Inside the tail cone, three carbon tubes of 12 mm meet: one for each tail panel and one for the lower fin. This part holds them and passes their load to the thin skin. 120 a year.

Datum: x from the centre line, y from the nose, z from the ground.
- Panel tubes start at (±9.0, 1,600.2, 343.7) and run outward, rising 32.5° and swept 10° aft.
- The fin tube runs from (0, 1,610, 322) toward (0, 1,710, 130).
- The cone is nearly oval: 122 wide and z 272 to 396 at y 1,600; 112 wide and z 280 to 395 at y 1,650. Its skin is 1.2 thick.
- Three motor leads pass at z 366, within 11 mm of the centre. Servo leads pass at x ±26, z 322.

Loads: 70 N at the middle of a panel's area, 270 mm outside the skin; 172 N sideways at the fin's foot, at ground level.

Three bores at odd angles inside a tapering oval would need several set-ups to machine, or a complex mould. At 120 a year I print it in PA12.

A 2 mm band, 54 mm long, follows the inside of the cone with a 0.15 mm glue line and spreads the load over the skin. Three 18 mm bosses run from it to a solid block of 30 x 28 x 32 mm in the middle. The 12.2 mm bores are blind there, so each tube stops at its right depth, with 2.9 mm of wall round it.

The fin governs: its tube leans aft, so the foot is 310 mm from the skin along it, and 172 N x 310 mm is 53 N m at the skin. Gripped over about 50 mm, that makes 1.7 kN on the inner end of the grip and 1.8 kN on the outer, or 9 MPa on 12 x 17 mm, which PA12 bears.

The block's top is at z 350 and its sides are at x ±15, so the motor leads pass above it and the servo leads beside it.

The model, in CadQuery:

```python
"""Tail yoke. Joins the two tail joiners and the fin's post, and spreads their load into the tail cone."""

import math
import cadquery as cq

BOND = 0.15  # glue line
FIT = 0.1  # play of a sliding tube or pin
HULL = [  # y, half width, top, bottom, fullness
    (0, 0, 224, 224, 2.0), (50, 78, 285, 171, 2.2), (220, 134, 360, 137, 2.3), (500, 153, 413, 127, 2.3),
    (850, 146, 423, 139, 2.3), (1250, 102, 405, 204, 2.3), (1600, 61, 396, 272, 2.2), (1900, 35, 388, 315, 2.0)]
HULL_WALL = 1.2
TAIL_AT, DIHEDRAL, SWEEP = (0, 1776, 338), 32.5, 10
TAIL_JOINER_X = -20
YOKE_Y, FIN_POST = (1596, 1650), ((0, 1610, 322), (0, 1710, 130))
JOINERS = {"tail": (-175, 0, 12, 2)}  # Y, Z, diameter, wall


def spline(xs, ys):
    """The natural cubic spline through the points, as a function."""
    h = [b - a for a, b in zip(xs, xs[1:])]
    gain, bend = [0] * len(xs), [0] * len(xs)
    for i in range(1, len(h)):
        pivot = 2 * (h[i - 1] + h[i]) - h[i - 1] * gain[i - 1]
        gain[i] = h[i] / pivot
        bend[i] = (6 * ((ys[i + 1] - ys[i]) / h[i] - (ys[i] - ys[i - 1]) / h[i - 1]) - h[i - 1] * bend[i - 1]) / pivot
    for i in range(len(h) - 1, 0, -1):
        bend[i] -= gain[i] * bend[i + 1]

    def value(x):
        i = min(max(sum(k <= x for k in xs) - 1, 0), len(h) - 1)
        b = (x - xs[i]) / h[i]
        a = 1 - b
        return a * ys[i] + b * ys[i + 1] + ((a**3 - a) * bend[i] + (b**3 - b) * bend[i + 1]) * h[i] ** 2 / 6

    return value


def steps(a, b, count):
    return [a + (b - a) * k / count for k in range(count + 1)]


def ring(points):
    return cq.Wire.assembleEdges([cq.Edge.makeSpline(points, periodic=True, parameters=list(range(len(points) + 1)))])


HULL_LINES = [spline([math.sqrt(r[0]) for r in HULL], [r[k] for r in HULL]) for k in range(1, 5)]


def hull_size(y):
    """Half width, height of the middle, half height and fullness at station y."""
    half, top, bottom, n = (line(math.sqrt(max(y, 0.01))) for line in HULL_LINES)
    return half, (top + bottom) / 2, (top - bottom) / 2, n


def hull_field(x, y, z):
    """1 on the skin, less inside."""
    half, mid, high, n = hull_size(y)
    return (abs(x / half) ** n + abs((z - mid) / high) ** n) ** (1 / n)


def hull_normal(p):
    nudges = cq.Vector(0.01, 0, 0), cq.Vector(0, 0.01, 0), cq.Vector(0, 0, 0.01)
    return cq.Vector(*(hull_field(*(p + e).toTuple()) - hull_field(*(p - e).toTuple()) for e in nudges)).normalized()


def hull_point(y, angle, depth):
    """The point at station y that lies depth under the skin; angle runs from the port side over the top."""
    at, c, s = y, math.cos(math.radians(angle)), math.sin(math.radians(angle))
    for _ in range(4):
        half, mid, high, n = hull_size(at)
        r = (abs(c) ** n + abs(s) ** n) ** (-1 / n)
        p = cq.Vector(half * r * c, at, mid + high * r * s)
        p = p - hull_normal(p) * depth
        at += y - p.y
    return cq.Vector(p.x, y, p.z)


def hull(depth, y0, y1):
    """The fuselage as a solid, depth under its skin."""
    a, b = math.sqrt(y0 - depth), math.sqrt(y1 - depth)
    rings = [ring([hull_point(s * s + depth, t, depth) for t in steps(180, 540, 32)[:-1]]) for s in steps(a, b, 6)]
    return cq.Workplane(obj=cq.Solid.makeLoft(rings))


SIDES = (1, -1)  # port, starboard
LINER = HULL_WALL + BOND  # what is bonded into the fuselage lies this far under its outside


def tail_joiner_place(side):
    """The joiner's inner end, with Z along the panel's span."""
    return (
        cq.Location(TAIL_AT)
        * cq.Location((0, 0, 0), (0, 1, 0), -side * DIHEDRAL)
        * cq.Location((0, 0, 0), (0, 0, 1), side * SWEEP)
        * cq.Location((side * TAIL_JOINER_X, JOINERS["tail"][0], 0))
        * cq.Location((0, 0, 0), (0, 1, 0), 90 * side)
    )


def between(a, b):
    """At a, with Z toward b."""
    return cq.Plane(origin=a, xDir=(1, 0, 0), normal=cq.Vector(*b) - cq.Vector(*a))


d, (y0, y1) = JOINERS["tail"][2], YOKE_Y
starts = [cq.Plane(tail_joiner_place(side)) for side in SIDES] + [between(*FIN_POST)]

spider = cq.Workplane("XY").box(30, 28, 32).translate((0, y0 + 8, TAIL_AT[2] - 4))
for start in starts:
    spider = spider.union(cq.Workplane(start).workplane(offset=-10).circle(d / 2 + 3).extrude(100))
spider = spider.intersect(hull(LINER + 1, y0 - 20, y1 + 20))

yoke = hull(LINER, y0, y1).cut(hull(LINER + 2, y0 - 10, y1 + 10)).union(spider)
for start in starts:
    yoke = yoke.cut(cq.Workplane(start).circle(d / 2 + FIT).extrude(110))

result = yoke
```
